A robot's lever turns on a hub at the far side of the shoulder, but its beam runs down the middle. This piece joins the two. Datum: the shoulder axis, with x along the lever, y up and z toward the near side from the robot's middle plane.

- Hub: a flat plate whose inner face lies at z = -420. It reaches out to x = 915, between y = -490 and 100. This piece is welded to it.
- Beam: a box open toward this piece, welded on at x = 1,040. There it is 640 mm wide, about z = 0, and runs from about y = -411 to 78, with walls of about 30 mm.
- The lower arm's near leg passes at z = 340.
- The lower arm's far leg turns between z = -400 and -340, inside the hub plate. Its round end reaches 691 mm from the shoulder axis, and the arm stays 55 to 130 degrees ahead of the lever. At 68 degrees behind the arm's own line the round end stops, and the leg's flank runs on from it toward the elbow, straight and at a tangent.
- Load: 220 kN across the lever and up to 185 kN along it, at x = 1,820, y = 0 and z = 0.
- Three a year.

The load runs down the middle while its support is 420 mm to one side, so this piece is twisted as well as bent. A closed box resists both, and a cored sand casting in steel makes one that can be welded at two faces.

It starts at x = 730 at the parting, and at z = -340 it lies 739 - 691 = 48 mm outside the far leg's round end. The leg's flank comes nearer: with the arm 55 degrees ahead, it stands square to a line 13 degrees below the x axis. Along that line the piece's upper corner begins at 790 cos 13° + 10 sin 13° - 51 = 721 mm, which leaves 721 - 691 = 30 mm. Draft and a rounded edge bring the start to 751 at the hub, where it overlaps the plate by 164 mm. It spreads from z = -420 to 320. That leaves 20 mm to the arm's near leg. Walls are about 30 to 35 mm all round.

At the beam's seam the moment is 220 kN x 0.78 m = 172 kN m. A box 640 x 490 with 30 mm walls has a section modulus of about 9.9e6 mm³, so bending gives 17 MPa; the load along the lever adds about 6.

The part that reaches sideways to the hub ends in a 30 mm wall at the seam. Otherwise the box is open there, at the beam's own size. The core is held and cleared out through that opening, and the weld then joins it to the beam's. Nothing is machined before welding but the seam's face. The pattern needs 1.5 degrees of draft there too, which adds up to 11 mm at the parting, so the face can't go from the mould to the weld untouched. With 5 mm of stock at the hub it stands out 16 mm at the parting, and is milled back square to x = 1,040. The upper, lower and near walls are then bevelled from outside by 30 degrees, down to a land of 2 mm, so that the weld goes right through them. The beam's designer is asked for the same on the beam's three walls. Toward the hub this piece's end wall runs on 100 mm past the beam's side and has no edge to bevel, so there the beam's wall is asked to have 45 degrees by itself. The weld fills the bevels and is dressed flush, and so the program draws the face plain.

The part in OpenSCAD (millimetres):

```openscad
// Lever root.

$fn = 96;

LEVER = 1820;
DRAFT = 1.5;
PRINT = 80;  // half of how far the core stands out into the sand
LEVER_OUTLINE = [[790, -425, 60], [1665, -305, -80], [1905, -190, 175], [2605, -210, 25], [2594, -147, 25], [2105, -112, -95], [LEVER, 0, 165], [790, -10, 60]];
LEVER_ROOM = [[800, -415, 35], [1665, -305, -110], [1905, -190, 145], [1990, 330, 30], [1500, 330, 30], [1440, 130, -40], [800, -18, 35]];
LEVER_HALF = 320;
LEVER_WALL = 30;
LEVER_EDGE = 10;
LEVER_SEAM = 1040;  // hub, root and beam are welded; the root's face is milled square and bevelled first, and is drawn plain
HUB_IN = 420;

// The direction of the outward normal on the line from circle a to circle b.
function normal_angle(a, b) =
    atan2(b[1] - a[1], b[0] - a[0])
    - acos((a[2] - b[2]) / norm([b[0] - a[0], b[1] - a[1]]));

function half_turn(angle) = angle - 360 * round(angle / 360);

// The outline that runs anticlockwise round circles [x, y, r]; r < 0 is a hollow curve.
function belt(circles, inset = 0) =
    let (n = len(circles))
    [for (k = [0 : n - 1])
        let (
            c = circles[k],
            r = c[2] - inset,
            before = normal_angle(circles[(k + n - 1) % n], c),
            turn = half_turn(normal_angle(c, circles[(k + 1) % n]) - before),
            steps = max(1, ceil(abs(turn) * $fn / 360))
        )
        for (i = [0 : steps])
            let (a = before + turn * i / steps)
            [c[0] + r * cos(a), c[1] + r * sin(a)]
    ];

// [inset, height] up the rounded edge of a drafted wall.
function rounded_edge(height, edge) =
    let (
        steps = $fn / 8,
        centre = (height - edge) * tan(DRAFT) + edge / cos(DRAFT)
    )
    [for (i = [0 : steps])
        let (a = DRAFT + (90 - DRAFT) * i / steps)
        [centre - edge * cos(a), height - edge + edge * sin(a)]
    ];

// A prism with draft both ways from its parting at z = 0.
module parted(circles, half, edge, far) {
    upper = rounded_edge(half, edge);
    lower = rounded_edge(far, edge);
    levels = concat(
        [for (i = [len(lower) - 1 : -1 : 0]) [lower[i][0], -lower[i][1]]],
        [[0, 0]],
        upper
    );
    n = len(belt(circles));
    last = len(levels) - 1;

    polyhedron(
        points = [for (l = levels) for (p = belt(circles, l[0])) [p[0], p[1], l[1]]],
        faces = concat(
            [[for (i = [0 : n - 1]) i]],
            [for (k = [0 : last - 1]) for (i = [0 : n - 1])
                let (a = k * n + i, b = k * n + (i + 1) % n)
                each [[a, a + n, b + n], [a, b + n, b]]],
            [[for (i = [n - 1 : -1 : 0]) last * n + i]]
        ),
        convexity = 6
    );
}

module between(x0, x1) {
    translate([x0, -2000, -1000])
        cube([x1 - x0, 4000, 2000]);
}

module lever_root_casting() {
    intersection() {
        parted(LEVER_OUTLINE, LEVER_HALF, LEVER_EDGE, HUB_IN);
        between(0, LEVER_SEAM);
    }
}

module lever_room(far) {
    parted(LEVER_ROOM, LEVER_HALF - LEVER_WALL, 15, far);
}

module lever_root_core() {
    intersection() {
        lever_room(LEVER_HALF - LEVER_WALL);
        between(0, LEVER_SEAM + 2 * PRINT);
    }
    intersection() {
        lever_room(HUB_IN - LEVER_WALL);
        between(0, LEVER_SEAM - LEVER_WALL);
    }
}

// A casting less its core.
difference() {
    lever_root_casting();
    lever_root_core();
}
```
